- Links a steering actuator to the reel carriage that it shifts, in a film slitter.
- Datum: the actuator's axis; x starts at the face of a push plate and runs along the thrust, y is level toward the carriage.
- Push plate: steel, 20 mm thick (x 0 to 20), y −32.5 to 32.5, from 32 mm below the axis to 34 mm above it. The actuator's fork is screwed to its face at x 0. Arm and plate become one bracket.
- Carriage floor: 20 mm steel that may be tapped. Its edge is at y 75, its top 14 mm above the axis.
- The carriage's upright wall stands at y 125.
- Thrust: 3000 N both ways along x, with peaks of 4500 N.
- The bracket must come off the carriage for actuator service.
- 40 a year.

The thrust acts 75 mm outside the carriage floor, so this part is a short cantilever in the level plane. A flat plate laid on the floor puts its full width against that bending. It and the gusset under it are flame cut from 20 mm S235. The arm is drilled, and the two are welded together and to the push plate, then painted, all but the face that lies on the floor and the seats of the bolts' heads.

- It meets the plate's edge at y 32.5 with its top flush, 34 mm above the axis. With the arm alone, the joint there would be 20 mm square and see 4500 × 32.5 / 1333 = 110 MPa in bending. The thrust also runs 24 mm below the arm's middle and would twist the joint: 4500 × 24 / (0.208 × 20³) = 65 MPa in shear, or 157 MPa together with the bending. That is too much for a weld whose load reverses, and two of its sides lie flush, with no corner for a fillet. So a 20 mm thick gusset stands under the arm, in line with the plate, 35 mm long and 46 mm deep, and ends 7.5 mm short of the floor. Its top is bevelled 6 mm deep on both faces for the welds; the same bevels along the plate's edge are asked of the plate's designer. The joint is then 66 mm high, with its middle within 1 mm of the axis, and sees 4500 × 32.5 / 4118 = 36 MPa. The gusset hands its share on to the arm: its weld and the one at the arm's edge, taken together as lines on both faces, see most where they meet, 275 N/mm or 46 MPa.
- One side slopes out from 32 to 210 mm, to take in the bolts. The other stays straight, flush with the plate's face.
- Three 11 mm holes, 90 mm apart at y 97, take M10 bolts into the floor. The outer two resist the turning: 4500 × 97 / 180 = 2.4 kN each, or 2.9 kN together with a third of the thrust. Friction holds that: an M10 bolt of class 8.8 clamps with about 27 kN, which at 0.15 gives 4 kN. In an end 92 mm wide, with the holes 30 mm apart, the turning alone would ask 4500 × 97 / 60 = 7.3 kN of each. The arm would then shift in its holes as the thrust reverses, by up to 1.6 mm each way at the actuator.
- No paint lies between arm and floor or under the bolts' heads, since it would creep and slacken the bolts. The floor's designer is asked for the three M10 threads, at x 15, 105 and 195, and for a bare patch under the arm, 210 by 42 mm.
- The end stops at y 117, 8 mm short of the wall.

The part in build123d (millimetres):

```python
"""Push arm with its gusset. The brief's datum lies at x 380, y 495 here; z 0 is the arm's underside, 14 mm above the actuator's axis."""

import math
from functools import cache
from build123d import *

CLEAR = {3: 3.2, 4: 4.5, 5: 5.5, 6: 6.6, 8: 9, 10: 11, 12: 13.5, 16: 17.5, 20: 22}  # clearance holes


def row_of(count, pitch, middle=0):
    return [middle + (k - (count - 1) / 2) * pitch for k in range(count)]


def about(size, middle=0):
    return middle - size / 2, middle + size / 2


ACTUATOR = (495, 115)
PUSH_X, PUSH_W, PUSH_BOLTS = (380, 400), 65, [(x, 592) for x in row_of(3, 90, 485)]  # so far apart that friction holds the turning
GUSSET, BEVEL = (35, 46), 6  # its length and depth; its top is bevelled on both faces for the welds
CUT = Mode.SUBTRACT


def face_plane(axis, span):
    return {"x": Plane.YZ.offset(min(span)), "y": Plane.XZ.offset(-max(span)), "z": Plane.XY.offset(min(span))}[axis]


def rounded(corners):
    """A sketch of a polygon; a third number rounds that corner."""
    ends = []
    for k, corner in enumerate(corners):
        here = Vector(*corner[:2])
        back, on = ((Vector(*corners[j % len(corners)][:2]) - here).normalized() for j in (k - 1, k + 1))
        radius, half = (corner[2] if len(corner) > 2 else 0), math.radians(back.get_angle(on)) / 2
        middle = here + (back + on).normalized() * (radius / math.sin(half) - radius) if radius else None
        ends.append((here + back * (radius / math.tan(half)), middle, here + on * (radius / math.tan(half))))
    return outlined(ends)


def outlined(ends):
    with BuildSketch() as flat:
        with BuildLine():
            for k, (first, middle, last) in enumerate(ends):
                if (first - ends[k - 1][2]).length > 1e-6:
                    Line(ends[k - 1][2], first)
                if middle is not None:
                    ThreePointArc(first, middle, last)
        make_face()
    return flat.sketch


def prism(axis, sketch, span, mode=Mode.ADD):
    plane = face_plane(axis, span)
    extrude(plane * sketch, amount=abs(span[1] - span[0]), dir=plane.z_dir, mode=mode)


def rods(axis, places, d, span, mode=Mode.ADD):
    with Locations(*[face_plane(axis, span).location * Pos(*place) for place in places]):
        Cylinder(d / 2, abs(span[1] - span[0]), align=(Align.CENTER, Align.CENTER, Align.MIN), mode=mode)


def holes(axis, places, d, span):
    rods(axis, places, d, span, CUT)


@cache
def make_push_arm():
    (near, far), (left, right), (long, deep) = about(PUSH_W, ACTUATOR[0]), PUSH_X, GUSSET
    with BuildPart() as arm:
        prism("z", rounded([(left, far), (right + 12, far), (590, 572, 5), (590, 612, 5), (left, 612, 5)]), (0, 20))  # its underside stays bare on the floor
        prism("y", rounded([(left, -deep), (right, -deep), (right, -BEVEL), (right - BEVEL, 0), (left + BEVEL, 0), (left, -BEVEL)]), (far, far + long))  # gusset, in line with the push plate
        holes("z", PUSH_BOLTS, CLEAR[10], (0, 20))
    return arm.part


result = make_push_arm()
```
